Two magnetic rings in a robot joint tell the motor's angle and the output's. This piece holds a reader beside each, and takes heat from the circuit board above. Heights are from its underside.

- Seat: a Ø110 bore round it, which is in line with the shaft and cooled; four M3 studs on Ø100 at 45°, 135° and so on.
- Rings: Ø54; the motor's ends at -0.5, the output's begins at 3.5. A Ø30 tube turns in the middle.
- Readers: 8 x 20 mm, 4 high, 0.4 mm from their rings; the motor's below at 205°, the output's above at 250°. Each has two 2 mm pegs 7 apart and two M2 screws 15 apart.
- Board: underside at 11; its power bridge, 43 A rms a phase, covers 42 x 22 mm centred 39 mm out at 90°. A 2 mm pad is to be pressed to 1.6.
- 800 a year.

Air gaps of 0.4 mm leave no room for adjusting by hand. So the rim is turned to Ø109.96 for the centring bore, and each reader's pegs go into reamed holes. Both readers then stand right as soon as the plate is in.

Between the rings there are 4 mm. A 3 mm plate leaves 0.5 to each, and gives the M2 screws one and a half diameters of thread. The Ø33 bore clears the turning tube by 1.5 mm.

The heat decides the rest. A boss of 42 x 22 mm is left standing to height 9.4, which presses the pad to 1.6 mm under the board. Its corners lie 54 mm out, just within the rim, so the heat has a short way to the cooled bore. That is why plate and boss are one piece of 6061, turned and then milled. Thermal paste fills the fit at the rim.

CAD program (OpenSCAD, mm):

```openscad
/* Large encoder plate. Its boss takes the bridge's heat, and its rim, set in with thermal paste, passes it on through brake plate and carrier to the housing. */

$fn = 192;

SLIP = 0.04;  // off a spigot's diameter; also the bond line of glued seats
EDGE = 0.3;  // broken edge
CLEAR = 3.4;  // M3
UPPER_PILLAR = 8;
ENCODER_T = 3;
READ_GAP = 0.4;
READER_DEPTH = 8;
READER_SCREW = 2;
READER_PITCH = 15;
READER_PEG = 2;
READER_PEG_PITCH = 7;
HEAT_PAD_FITTED = 1.6;

pillar_r = 50;
heat_pad = [0, 39, 42, 22];  // x, y, length, width
motor_reader = 205;
output_reader = 250;
tube_d = 30;
ring_d = 54;
brake_d = 110;

BOSS_TOP = ENCODER_T + UPPER_PILLAR - HEAT_PAD_FITTED;
eps = 0.01;

module encoder_plate_profile(top = ENCODER_T) {
    bore_r = tube_d / 2 + 1.5;
    r = (brake_d - SLIP) / 2;
    polygon([[bore_r, 0], [r - EDGE, 0], [r, EDGE], [r, top], [bore_r, top]]);
}

module boss() {
    translate([heat_pad[0] - heat_pad[2] / 2, heat_pad[1] - heat_pad[3] / 2, ENCODER_T - eps])
        cube([heat_pad[2], heat_pad[3], BOSS_TOP - ENCODER_T + eps]);
}

module through_hole(d) {
    translate([0, 0, -eps])
        cylinder(d = d, h = ENCODER_T + 2 * eps);
}

module pillar_holes() {
    for (k = [0:3])
        rotate(45 + 90 * k)
            translate([pillar_r, 0, 0])
                through_hole(CLEAR);
}

// The motor's reader hangs under the plate, the output's stands on it.
module reader_holes() {
    r = ring_d / 2 + READ_GAP + READER_DEPTH / 2;
    for (angle = [motor_reader, output_reader], side = [-1, 1])
        rotate(angle) {
            translate([r, side * READER_PITCH / 2, 0])
                through_hole(READER_SCREW);
            translate([r, side * READER_PEG_PITCH / 2, 0])
                through_hole(READER_PEG);
        }
}

difference() {
    union() {
        rotate_extrude()
            encoder_plate_profile();
        boss();
    }
    pillar_holes();
    reader_holes();
}
```
